This part joins the left foot plate of an exoskeleton to its ankle. Datum: the ankle's axis (Z, outward) in the middle of the 12 mm thick shank link; Y up, −X ahead.

- Foot plate: top at Y −60; 5.5 mm holes at X ±10, Z −11 and at 0, 0; lead hole at Z −10. Its tab reaches 42 ahead and 35 behind.
- Bush on the wearer's side: 14 × 8, flange 1.
- Housing face at Z 7.2: 5.5 mm holes at X ±8, Y −37; 4 mm dowels at X ±8, Y −24; 6 mm lead hole at Y −42.
- Gas spring on the plate: 19 × 44, rod 11, 23 ahead, Z −4.
- Plunger: 6 mm, collar 16.2 topping out at Y −19, 22 behind, Z −3, spring below.
- Link: its tail lands at Y −15, toes down. At 32 degrees forward its 20 mm neck pushes 4 kN, 30 to 42 from the axis.

Sixty a year.

Everything hangs on one block under the link, so I mill it from 6061-T6 in one piece with a single cheek, 8.8 mm thick, on the wearer's side for the bush. The other side stays open for the housing, which allows the link to be put in from there.

The neck's stop is a 6 mm front wall, joined to the cheek over its height. Its face leans 32 degrees, so the neck lands flat: 4,000 / (12 × 12) = 28 MPa.

Both springs go in from below, in bores of 19.5 and 16.5 mm, and the foot plate shuts them in. The gas spring thus pushes on the plate, and the 1.8 mm roof above it only keeps it in place. Its rod would touch the cheek, so a relief 3 mm deep clears it.

Two 6 mm holes meet inside and lead the wires from plate to housing. Three M5 threads hold the plate, two M5 and two dowels the housing. With 13.5 mm of thread like the other two, the middle plate thread needs a tap drill 15.1 mm deep, which breaks 0.1 mm into the lead hole from the housing, where its edge can chafe the wires. So this one is a flat-bottomed hole 14 mm deep with 12.4 mm of thread: that leaves a 1 mm wall, and the plate's screw reaches only 12 mm in.

CAD program (CadQuery, mm):

```python
"""Heel bracket left."""

import math
import cadquery as cq

ANKLE_HEIGHT = 70
ANKLE_RANGE = (-25, 32)
PITCH = {3: 0.5, 4: 0.7, 5: 0.8, 6: 1.0, 8: 1.25, 12: 1.75}
LEAD = 0.5  # lead-in chamfer
SLIDE_PLAY = 0.1
PRESS = 0.02
FORK_HALF = 7.2
CHEEK_FACE = -16
BUSH_D = 14
BRACKET_REAR = -33
BRACKET_FRONT = 38
BRACKET_LAND = -15
FRONT_LAND = -14
FRONT_WALL = 6
NECK_W, STOP_FACE = 20, (30, 42)  # toes up, the link's neck lands flat on the bracket's front wall: 4 kN and 28 MPa at 180 N m
NOSE = (23, 4)
GAS_AT = (NOSE[0], -4)
GAS_D = 19
GAS_BODY = 44
GAS_ROD = 11
GAS_STROKE = 15
FORK_SCREWS, FORK_DOWELS = [(-8, -37), (8, -37)], [(-8, -24), (8, -24)]
FOOT_SCREWS, SOLE_WELL = [(-10, -11), (10, -11), (0, 0)], (0, -42, -10)  # X and Z; X, Y and Z of the point where the two lead holes meet
PLUNGER_AT = (-22, -3)
PLUNGER_D = 6
PLUNGER_BORE = 16.5
PLUNGER_SEAT = -19
SOLE_T, TREAD_T = 8, 2
SOLE_TOP = SOLE_T + TREAD_T - ANKLE_HEIGHT


def polar(r, angle, centre=(0, 0)):
    return centre[0] + r * math.cos(math.radians(angle)), centre[1] + r * math.sin(math.radians(angle))


def slab(corners, low, high):
    """Extrudes a polygon from one height to another; a third number rounds that corner."""
    body = cq.Workplane("XY", origin=(0, 0, low)).polyline([c[:2] for c in corners]).close().extrude(high - low)
    for x, y, r in (c for c in corners if len(c) > 2):
        body = body.edges(cq.selectors.NearestToPointSelector((x, y, (low + high) / 2))).fillet(r)
    return body


def tap(body, d, points, depth):
    """Blind tapped holes, with the core drilled two pitches deeper."""
    return (
        body.pushPoints(points).circle(d / 2).cutBlind(-depth)
        .pushPoints(points).circle((d - PITCH[d]) / 2).cutBlind(-(depth + 2 * PITCH[d]))
    )


GAS_ROOF = SOLE_TOP + GAS_BODY + 2 * SLIDE_PLAY


def make_heel_bracket_right():
    low, high = (polar(along, 90 - ANKLE_RANGE[1], polar(NECK_W / 2, -ANKLE_RANGE[1])) for along in STOP_FACE)
    inside, base = BRACKET_FRONT - FRONT_WALL, [(BRACKET_REAR, SOLE_TOP), (BRACKET_FRONT, SOLE_TOP), (BRACKET_FRONT, high[1], 6)]

    # cheek, with the bush's bore
    cheek = (
        slab(base + [(BRACKET_REAR, high[1], 22)], CHEEK_FACE, -FORK_HALF)
        .copyWorkplane(cq.Workplane("XY", origin=(0, 0, -FORK_HALF)))
        .circle(BUSH_D / 2).cutBlind(CHEEK_FACE + FORK_HALF)
        .edges(cq.selectors.NearestToPointSelector((0, 0, -FORK_HALF))).chamfer(LEAD)
    )

    # for the gas spring's rod
    pocket_floor = GAS_AT[1] - GAS_ROD / 2 - 0.7
    pocket = (
        cq.Workplane("XY", origin=(GAS_AT[0], FRONT_LAND + (GAS_STROKE + 1) / 2, pocket_floor))
        .rect(GAS_ROD + 7, GAS_STROKE + 1)
        .extrude(-FORK_HALF - pocket_floor)
        .edges("|Z").fillet(3.2)
    )

    block = slab(
        base + [high, low, (inside, 8, 10), (inside, FRONT_LAND, 3.2), (12, FRONT_LAND), (8, BRACKET_LAND, 10), (BRACKET_REAR, BRACKET_LAND)],
        -FORK_HALF, FORK_HALF,
    )
    bracket = cheek.cut(pocket).union(block)

    # holes from the fork's side
    bracket = bracket.copyWorkplane(cq.Workplane("XY", origin=(0, 0, FORK_HALF)))
    bracket = tap(bracket, 5, FORK_SCREWS, 10)
    bracket = (
        bracket
        .pushPoints(FORK_DOWELS).circle((4 - PRESS) / 2).cutBlind(CHEEK_FACE - FORK_HALF)
        .pushPoints([SOLE_WELL[:2]]).circle(6 / 2).cutBlind(-(FORK_HALF - SOLE_WELL[2] + 1))
    )

    # holes from the sole, in X and Z
    bracket = (
        bracket.copyWorkplane(cq.Workplane("XZ", origin=(0, SOLE_TOP, 0)))
        .pushPoints([(0, SOLE_WELL[2])]).circle(6 / 2).cutBlind(-(SOLE_WELL[1] - SOLE_TOP + 4))
        .pushPoints([PLUNGER_AT]).circle(PLUNGER_BORE / 2).cutBlind(-(PLUNGER_SEAT - SOLE_TOP))
        .pushPoints([PLUNGER_AT]).circle((PLUNGER_D + 0.2) / 2).cutBlind(-(BRACKET_LAND - SOLE_TOP))
        .pushPoints([GAS_AT]).circle((GAS_D + 0.5) / 2).cutBlind(-(GAS_ROOF - SOLE_TOP))
        .pushPoints([GAS_AT]).circle((GAS_ROD + 1) / 2).cutBlind(-(FRONT_LAND + 1 - SOLE_TOP))
    )
    bracket = tap(bracket, 5, FOOT_SCREWS[:2], 13.5)
    return tap(bracket, 5, FOOT_SCREWS[2:], 12.4)  # drilled 14 deep with a flat bottom, 1 short of the lead hole


result = make_heel_bracket_right().mirror("YZ")
```
